A robot car's camera head turns on a micro servo that hangs shaft down, and its horn must be held still. Design the foot that does so. Datum: the turning axis, on the plate below; y to the rear.

- Plate: 3 mm thick, 2.4 mm holes at (±13.2, -9.2) and (±13.2, 21.2); two diagonal ones take M2 x 6 screws with 1.6 mm nuts below. An 8 mm hole on the axis gives access to the horn's centre screw.
- Horn: a cross 1.5 thick, hub 7 dia, arms 4 wide with their tips centred 7.3 out. It has a 1.8 hole in each arm, 7 out, for 1.7 x 5 tapping screws from above.
- The servo's case passes 8.2 above the horn's lower face, and its turret 4.2 above. The turret reaches 8.9 from the axis on one side, and turns with the case.
- Torque 0.13 N m at stall; 18 N upward when the car is lifted by its head.
- 1,000 a year.

The foot has to key a cross-shaped horn and lift it off the plate far enough for its screws. That is an awkward shape to cut but an easy one to mould, so it is injection-moulded nylon, which also takes tapping screws.

The horn lies 7.2 above the plate in a cross pocket 1.2 deep with 0.15 play. At stall each arm's share is 0.13 / (4 × 0.007) = 4.6 N. Four bosses, 3.6 dia and 4 deep, take the 1.7 screws, whose points stop inside them. A 6 mm hole in the middle clears the centre screw's head.

A 23 mm ring with a 1.4 wall surrounds the horn up to 13, which leaves 2.4 below the servo's case and 1.2 round its turret. The base is 33 x 37 x 3.5 and reaches round the four plate holes. Counterbores leave 1 mm under the screw heads, so an M2 x 6 still passes right through its nut. Most of the underside is cored out, which leaves few thick places that could sink.

The model, in OpenSCAD:

```openscad
// Pan foot. Origin: on the pan axis, in the underside.

$fn = 96;

HORN_HUB = 7;
HORN_TIP = 4;
HORN_PLAY = 0.15;
HORN_PILOT = 1.3;
HORN_BOSS = 3.6;
HORN_GRIP = 4;
CROSS_REACH = 7.3;
CROSS_SCREW = 7;
FOOT_W = 33;
FOOT_L = 37;
FOOT_T = 3.5;
FOOT_R = 3;
FOOT_Y = 6;
FOOT_HOLES = [for (y = [-15.2, 15.2], x = [-13.2, 13.2]) [x, FOOT_Y + y]];
FOOT_RIM = 1.7;
FOOT_CORE = 27;  // the hollow in its underside
FOOT_SEAT = 1;
RING_D = 23;
RING_H = 13;
RING_WALL = 1.4;
FOOT_FLOOR = 7.2;  // the horn's seat in the ring
FLOOR_T = 1.8;
FOOT_POCKET = 1.2;
DRAFT = 0.7;
FOOT_DRAFT = 2;
FOOT_FILLET = 0.5;
RING_FILLET = 0.3;
eps = 0.01;

out = RING_D / 2;
inside = RING_D / 2 - RING_WALL;
under = FOOT_FLOOR - FLOOR_T;

// How far a drafted wall moves in over that depth.
function lean(depth, angle = DRAFT) = depth * tan(angle);

function arc(x, y, r, from, to, steps = 16) =
    [for (i = [0:steps]) let (a = from + (to - from) * i / steps)
        [x + r * cos(a), y + r * sin(a)]];

module cross_outline(grow = 0) {
    circle(HORN_HUB / 2 + grow);
    for (turn = [0, 90])
        rotate(turn)
            hull()
                for (x = [-CROSS_REACH, CROSS_REACH])
                    translate([x, 0]) circle(HORN_TIP / 2 + grow);
}

// One corner of the plate, with its draft and its rounded top edge.
module plate_corner() {
    z = FOOT_T - FOOT_FILLET;
    x = FOOT_R - lean(z, FOOT_DRAFT) - FOOT_FILLET / cos(FOOT_DRAFT);
    rotate_extrude()
        polygon(concat(
            [[0, 0], [FOOT_R, 0]],
            arc(x, z, FOOT_FILLET, FOOT_DRAFT, 90),
            [[0, FOOT_T]]
        ));
}

module plate() {
    translate([0, FOOT_Y, 0])
        hull()
            for (x = [-1, 1], y = [-1, 1])
                translate([x * (FOOT_W / 2 - FOOT_R), y * (FOOT_L / 2 - FOOT_R), 0])
                    plate_corner();
}

// The drafted ring, with a fillet where it meets the plate.
module ring() {
    z = FOOT_T + RING_FILLET;
    x = out - lean(RING_FILLET) + RING_FILLET / cos(DRAFT);
    rotate_extrude()
        polygon(concat(
            [[0, FOOT_T - 1], [x, FOOT_T - 1]],
            arc(x, z, RING_FILLET, 270, 180 + DRAFT),
            [[out - lean(RING_H - FOOT_T), RING_H], [0, RING_H]]
        ));
}

module at_screws() {
    for (turn = [0:90:270])
        rotate(turn) translate([CROSS_SCREW, 0, 0]) children();
}

module core_outline() {
    difference() {
        translate([-FOOT_W / 2 + FOOT_RIM + 1, FOOT_Y + FOOT_L / 2 - FOOT_RIM - FOOT_CORE + 1])
            offset(r = 1)
                square([FOOT_W - 2 * FOOT_RIM - 2, FOOT_CORE - 2]);
        circle(out + 0.2);
        for (p = FOOT_HOLES)
            translate(p) circle(3.4);
    }
}

difference() {
    union() {
        difference() {
            union() {
                plate();
                ring();
            }
            translate([0, 0, -eps])
                cylinder(h = under + eps, r1 = inside + lean(eps), r2 = inside - lean(under));
        }
        at_screws()
            translate([0, 0, FOOT_FLOOR - HORN_GRIP])
                cylinder(h = HORN_GRIP, d = HORN_BOSS);
    }

    translate([0, 0, FOOT_FLOOR + FOOT_POCKET])
        cylinder(h = RING_H, r = inside);
    translate([0, 0, FOOT_FLOOR])
        linear_extrude(FOOT_POCKET + eps)
            cross_outline(HORN_PLAY);
    translate([0, 0, under - eps])
        cylinder(h = FLOOR_T + 2 * eps, r = 3);
    at_screws()
        translate([0, 0, FOOT_FLOOR - HORN_GRIP - eps])
            cylinder(h = HORN_GRIP + 2 * eps, d = HORN_PILOT);

    // cored from below
    translate([0, 0, -eps])
        linear_extrude(FOOT_T / 2 + eps)
            core_outline();

    for (p = FOOT_HOLES)
        translate(p) {
            translate([0, 0, -eps]) cylinder(h = FOOT_T, r = 1.1);
            translate([0, 0, FOOT_SEAT]) cylinder(h = FOOT_T, r = 2.15);
        }
}
```
